A laser scanner looks out through a slot round the front of a robot's skirt. You design the slot's floor. Datum: the room's floor, under the robot's neck.

- The skirt, of 4 mm ABS, is cut level at 157 mm up. There it reaches about 275 mm to each side and 244 ahead, in a rounded curve. Your outline must run flush with it.
- An upright wall closes the slot behind; its front face is 40 mm ahead of the datum.
- The scanner, 72 mm in diameter, stands 104 mm ahead and rises through your part. Its window begins 175 up.
- Tyres below rise to 150 mm.

The edge is touched by cleaning cloths, hands and chair legs. The part also stiffens the skirt, which the slot nearly cuts in two. 300 a year.

The skirt's cut edge is thin and needs something solid bonded on it. A flat plate of 10 mm ABS does that, cut to the skirt's curve and painted with it. The skirt is ABS too, so the plate bonds well to it and takes the same paint.

It lies on the cut at 157 mm, so its top is at 167, 8 mm under the scanner's window. The tyres stay 7 mm below it.

The thickness also allows a soft edge. The upper rim is rounded with an 8 mm radius, which leaves 2 mm upright to meet the skirt flush.

The scanner passes through a 76 mm hole, with 2 mm of room all round, so a light knock on the skirt doesn't reach it. That gap is open, and a spill in the slot can run through.

CAD program (CadQuery, mm):

```python
"""Recess floor.

The plate's underside is z = 0 and lies 157 mm above the room's floor; x = y = 0 is under the neck, and the front is -y.
The skirt's rows and the heights given to the functions count from the room's floor.
"""

import math
import cadquery as cq

DRAFT_LEAD = 0.6  # each half is widest this far beyond its parting
RING_POINTS = 48
SKIRT_FRONT = [(8, 292, 249, 4.5), (100, 285, 250, 4.5), (190, 268, 241, 4.4), (345, 232, 206, 4), (520, 189, 162, 3.6), (690, 150, 120, 3.2), (820, 121, 88, 3),
               (858, 111, 77, 3), (884, 103, 68, 3), (930, 103, 68, 3)]
RECESS_Z = 167
RECESS_Y = -36
LINER_T = 10
RECESS_EDGE = 8
RECESS_WALL_T = 4
SCANNER_Y = -104
SCANNER_D = 72


def even(rows, count):
    """Rows at even steps, on curves that pass through the given ones and never overshoot them."""
    steps = [math.dist(a[:3], b[:3]) for a, b in zip(rows, rows[1:])]
    rates = [[(v - u) / h for u, v in zip(a, b)] for a, b, h in zip(rows, rows[1:], steps)]
    slopes = [rates[0], *([2 * p * q / (p + q) if p * q > 0 else 0 for p, q in zip(a, b)] for a, b in zip(rates, rates[1:])), rates[-1]]
    out = []
    for i in range(count):
        s, k = i * sum(steps) / (count - 1), 0
        while k < len(steps) - 1 and s > steps[k]:
            s, k = s - steps[k], k + 1
        t, h = s / steps[k], steps[k]
        out.append([(1 + 2 * t) * (1 - t) ** 2 * a + t * (1 - t) ** 2 * h * p + t * t * (3 - 2 * t) * b + t * t * (t - 1) * h * q
                    for a, b, p, q in zip(rows[k], rows[k + 1], slopes[k], slopes[k + 1])])
    return out


def ring(centre, across, deep, full):
    """Evenly spread points round a section with the half axes across and deep, starting on the side away from deep."""
    fine = [(t := math.sin(k * math.pi / 400), math.sqrt(1 - t ** full)) for k in range(201)]
    run = [0]
    for a, b in zip(fine, fine[1:]):
        run.append(run[-1] + math.dist(a, b))
    quarter = []
    for k in range(RING_POINTS // 4):
        s = run[-1] * k / (RING_POINTS // 4)
        i = sum(r <= s for r in run) - 1
        quarter.append([u + (v - u) * (s - run[i]) / (run[i + 1] - run[i]) for u, v in zip(fine[i], fine[i + 1])])
    half = [*((u, -v) for u, v in quarter), (1, 0), *quarter[:0:-1]]
    return [centre + across * (u * way) + deep * (v * way) for way in (1, -1) for u, v in half]


def skin(rings):
    """The solid lofted through the rings. It is true to a little past the parting."""
    first, last = RING_POINTS // 4 - 3, RING_POINTS * 3 // 4 + 3
    return cq.Solid.makeLoft([
        cq.Wire.assembleEdges([
            cq.Edge.makeSpline(r[first:last + 1], parameters=list(range(last - first + 1))),
            cq.Edge.makeLine(r[last], r[0]),
            cq.Edge.makeLine(r[0], r[first]),
        ])
        for r in rings
    ])


def skirt_body():
    return skin([ring(cq.Vector(0, DRAFT_LEAD, z), cq.Vector(half, 0, 0), cq.Vector(0, -deep, 0), full)
                 for z, half, deep, full in even(SKIRT_FRONT, 46)])


def skirt_points(z, y_from):
    """Points round the skirt's front at height z, from its middle to its right edge."""
    body, points = skirt_body(), []
    start = cq.Vector(0, y_from, z)
    for k in range(12, -1, -1):
        way = cq.Vector(math.cos(k * math.pi / 24), -math.sin(k * math.pi / 24) * 0.85, 0)
        inside = cq.Edge.makeLine(start, start + way * 1000).intersect(body)
        hit = max((v.Center() for v in inside.Vertices()), key=lambda p: (p - start).Length)
        points.append(cq.Vector(hit.x, hit.y, 0))
    return points


def recess_edge(z):
    """Arcs that run smoothly round the skirt's front at height z, from the recess wall on the left to that on the right."""
    points = skirt_points(z, RECESS_Y - RECESS_WALL_T)
    arcs, way = [], cq.Vector(1, 0, 0)
    for start, end in zip([points[0], *points[2:]], points[2:]):
        arcs.append(cq.Edge.makeTangentArc(start, way, end))
        way = arcs[-1].tangentAt(1)
    left = [cq.Edge.makeThreePointArc(*(cq.Vector(-p.x, p.y, 0) for p in (arc.endPoint(), arc.positionAt(0.5), arc.startPoint())))
            for arc in arcs[::-1]]
    return left + arcs


arcs = recess_edge(RECESS_Z - LINER_T)
outline = cq.Wire.assembleEdges([*arcs, cq.Edge.makeLine(arcs[-1].endPoint(), arcs[0].startPoint())])

plate = (
    cq.Workplane(obj=outline)
    .toPending()
    .extrude(LINER_T, clean=False)
    .faces(">Z")
    .edges("%CIRCLE")
    .fillet(RECESS_EDGE)
)
scanner_hole = cq.Workplane("XY").center(0, SCANNER_Y).circle(SCANNER_D / 2 + 2).extrude(LINER_T)

result = plate.cut(scanner_hole, clean=False)
```
